Three small pumps lie side by side in a rack and vibrate at 67 strokes a second. One part has to hold the row down, and come off quickly when a pump fails. 300 a year, six in each machine.

Datum: x = 0 middle pump, y = 0 the line of two M3 threads in the rack's rib, at x = ±18.5; z = 0 top of that rib. Millimetres.

- Pump heads: 35 wide, at x = -37, 0 and 37, from y = 6 to 46. Their faces lie 4.1 below the rib's top.
- Hose barbs, 8 across, stand out of the pumps at y = 39.5, and those of the next row down, where there is one, at y = -12.5. The hoses on them are 10.2 across.
- A foam pad, 104 x 12 and 6 thick, is stuck under this part, centred on y = 14. Squeezed to 4.1, it presses on each pump with about 20 N.
- The lowest part in a rack must let two M3 screw heads pass at (±44, -4).

A flat strip is enough: 106 x 26 x 5 mm, from y = -5 to 21. It covers the whole pad. Its upper edge stops 13 mm short of the hoses; its lower edge clears those of the next row by only 2.4 mm, so it can't grow that way.

The outer pumps push up beyond the screws, so the ends act as cantilevers. 20 N at 18.5 mm is 370 N mm; at the screw hole, 22.6 x 5 mm of section is left, which gives 4 MPa. The ends lift by roughly 0.3 mm, little against the 1.9 mm squeeze, so all three pumps are held about equally.

It is printed flat in PETG, half filled, so that it bends along its layers and can't split between them. Two plain 3.4 mm holes take the screws; they are only 37 mm apart, so shrinkage doesn't matter. Round cuts of 8 mm at the lower edge clear the rack's screws. Only the lowest strip needs them, but all six are made alike.

CAD program (CadQuery, mm):

```python
"""Pump clamp. Presses three pump heads onto the rack through a foam pad. The screws lie on y = 0."""

import cadquery as cq

FOOT_H = 5
PLINTH_H = 36
BODY_H = 201
DECK = FOOT_H + PLINTH_H
FLANGE = 5  # under an M3x10 screw
CLEAR_D = 3.4
PUMP_PITCH_X, PUMP_PITCH_Z, MIDDLE_ROW = 37, 52, DECK + BODY_H / 2
RACK_SCREW_X, RACK_SCREW_Z = 44, 82
CLAMP_L = 106
CLAMP_W = 26
ROWS = [MIDDLE_ROW + k * PUMP_PITCH_Z for k in (1, 0, -1)]

RIBS = [z - MIDDLE_ROW - PUMP_PITCH_Z / 2 for z in ROWS]
CLAMP_HOLES = [(s * PUMP_PITCH_X / 2, 0) for s in (-1, 1)]

clamp = (
    cq.Workplane("XY")
    .center(0, CLAMP_W / 2 - 5)
    .rect(CLAMP_L, CLAMP_W)
    .extrude(FLANGE)
    .edges("|Z")
    .fillet(3)
    .faces(">Z")
    .workplane(origin=(0, 0, 0))
    .pushPoints([(s * RACK_SCREW_X, -RACK_SCREW_Z - RIBS[-1]) for s in (-1, 1)])  # the rack's lower screws pass
    .hole(2 * 4)
    .pushPoints(CLAMP_HOLES)
    .hole(CLEAR_D)
)

result = clamp
```
